- The owner turns this knob to set a mower's cutting height: seven settings, 50° apart.
- Datum: the knob's axis, z = 0 at its underside, in mm. The mower's lid lies 0.6 below.
- Shaft: 11 across with flats 9 apart. It ends at z = 12 and takes a 3.9 mm thread-forming screw from above.
- A sprung ball of 4.25 radius rises from the lid at radius 21.6. Free, it stands 3.3 above the lid; in a setting it should be pressed in by 1. It pushes with at least 8.5 N.
- The cutter's weight turns the shaft back with 73 N mm; each setting must hold that.
- A fixed stop on the lid, radii 12 to 14.8, spans 30°, its middle on the ray from the axis to the ball, and reaches z = 2.2. It ends the travel; allow for 2 N m by hand.
- Seven scale marks, 50° apart from 30° to 330° round from the ball, begin at radius 25.5. A hatch closes 26 above.
- Damp, grass dust; 20,000 a year.

Seven settings have to click and hold on a steel ball, so the knob is moulded in acetal, which slides well and hardly swells in the damp.

The rim is 46 mm across with a 2.6 mm wall, which brings its lower edge right over the ball. Seven notches of 120° are moulded into that edge. Their 30° flanks turn 8.5 N into 8.5 × tan 30° × 21.6 = 106 N mm, against the 73 that must be held, and still let the ball ride out by hand.

A 30° lug near the hub meets the lid's stop, which leaves 360 - 30 - 30 = 300° for six steps. At 2 N m the lug presses with about 150 N on 6 mm², or 25 N/mm², which acetal bears.

The knob is 22 mm high, with fourteen grip ridges and a pointer that ends just short of the scale. The screw head is sunk in the top.

The part in CadQuery (millimetres):

```python
"""Height knob. Its pointer lies along x, and it stands on z = 0."""

import math
import cadquery as cq

SCREW_HOLE = 4.4
TOWER_Z = 207
CAM_TEETH = 54
PINION_TEETH = 27
CAM_SWEEP = 150
KNOB_D = 46
KNOB_H = 22
KNOB_SHAFT_D = 11
KNOB_GAP = 0.6
DETENTS = 7
KNOB_SWEEP = CAM_SWEEP * CAM_TEETH / PINION_TEETH


def polar(r, degrees):
    return r * math.cos(math.radians(degrees)), r * math.sin(math.radians(degrees))


def oblong(x0, x1, y0, y1):
    return [(x0, y0), (x1, y0), (x1, y1), (x0, y1)]


def outline(points, z, grow=0):
    """A counterclockwise polygon at height z, grown all round."""
    corners = [cq.Vector(x, y, z) for x, y in points]
    grown = []
    for a, b, c in zip(corners[-1:] + corners[:-1], corners, corners[1:] + corners[:1]):
        u, v = (b - a).normalized(), (c - b).normalized()
        m, n = cq.Vector(u.y, -u.x, 0), cq.Vector(v.y, -v.x, 0)
        grown.append(b + (m + n) * (grow / (1 + m.dot(n))))
    return cq.Wire.makePolygon(grown, close=True)


def prism(points, z0, z1, slope):
    """A drafted prism: the outline holds at z0, and grows by slope for each mm toward z1."""
    return cq.Solid.makeLoft([outline(points, z0), outline(points, z1, slope * (z1 - z0))], True)


def post(at, z0, z1, d, slope):
    """A round post or hole: d across at z0, with its draft toward z1."""
    return cq.Solid.makeCone(d / 2, d / 2 + slope * (z1 - z0), z1 - z0, cq.Vector(at[0], at[1], z0))


KNOB_START = (360 - KNOB_SWEEP) / 2  # where the knob points at the lowest cut
KNOB_STOP_R = (12, 14.8)
KNOB_Z, KNOB_FLATS, KNOB_WALL = TOWER_Z + KNOB_GAP, 9, 2.6
PINION_TOP = KNOB_Z + 12
BALL_R, BALL_OUT, BALL_PRESSED, NOTCH_ANGLE = 4.25, 3.3, 1, 120

r, wall, seat, step = KNOB_D / 2, KNOB_WALL, PINION_TOP - KNOB_Z, KNOB_SWEEP / (DETENTS - 1)

knob = (
    cq.Workplane("XZ")
    .polyline([
        (r - wall, 0), (r, 0), (r - 0.5, KNOB_H - 2), (r - 2.5, KNOB_H), (4.6, KNOB_H),
        (4.5, seat + 2.5), (SCREW_HOLE / 2, seat + 2.5), (SCREW_HOLE / 2, seat), (0, seat), (0, 0),
        (8, 0), (8.2, KNOB_H - wall), (r - wall - 0.5, KNOB_H - wall),
    ])
    .close()
    .revolve(360, (0, 0, 0), (0, 1, 0))
    .edges(cq.selectors.RadiusNthSelector(1))  # the foot of the screw head's recess
    .fillet(0.6)
)

grip = post((0, 0), 0, KNOB_H - 3, 2.6, -0.4 / (KNOB_H - 3))
knob = knob.union(
    cq.Workplane("XY")
    .polarArray(r - 0.4, KNOB_START - step / 4, step / 2, 2 * DETENTS, fill=False)
    .eachpoint(lambda loc: grip.moved(loc))
)
knob = knob.union(prism([(r - 1.5, -2), (r + 2.2, -0.4), (r + 2.2, 0.4), (r - 1.5, 2)], 0, KNOB_H - 3, slope=-0.01))

lug = [
    polar(7.5, -KNOB_START / 2), polar(KNOB_STOP_R[1], -KNOB_START / 2),
    polar(KNOB_STOP_R[1], KNOB_START / 2), polar(7.5, KNOB_START / 2),
]  # meets the lid's stop
knob = knob.union(prism(lug, 0, KNOB_H - wall + 0.5, slope=0.01))

# The edges under the top, and the two upright ones between lug and hub
under_top = cq.selectors.BoxSelector((-r, -r, KNOB_H - wall - 0.05), (r, r, KNOB_H - wall + 0.05))
beside_lug = cq.selectors.BoxSelector((7, -3, 8), (9, 3, 11))
knob = knob.edges(under_top + beside_lug).fillet(wall / 2)

knob = knob.cut(post((11.2, 0), 0, KNOB_H - wall, 2.8, -0.01))
flats = prism(oblong(-8, 8, -KNOB_FLATS / 2 - 0.1, KNOB_FLATS / 2 + 0.1), 0.6, seat, slope=-0.01)
knob = knob.cut(cq.Workplane(obj=post((0, 0), 0, seat, KNOB_SHAFT_D + 0.2, -0.01)).intersect(flats))
knob = knob.cut(cq.Workplane("XY").circle((KNOB_SHAFT_D + 0.4) / 2).extrude(0.6))

half = math.radians(NOTCH_ANGLE / 2)
apex = BALL_OUT - BALL_PRESSED - BALL_R + BALL_R / math.sin(half) - KNOB_GAP
notch = (
    cq.Workplane("YZ")
    .polyline([(0, apex), (-(apex + 1) * math.tan(half), -1), ((apex + 1) * math.tan(half), -1)])
    .close()
    .extrude(wall + 3)
    .val()
)
knob = knob.cut(
    cq.Workplane("XY")
    .polarArray(r - wall - 1, KNOB_START, step, DETENTS, fill=False)
    .eachpoint(lambda loc: notch.moved(loc))
)

result = knob
```
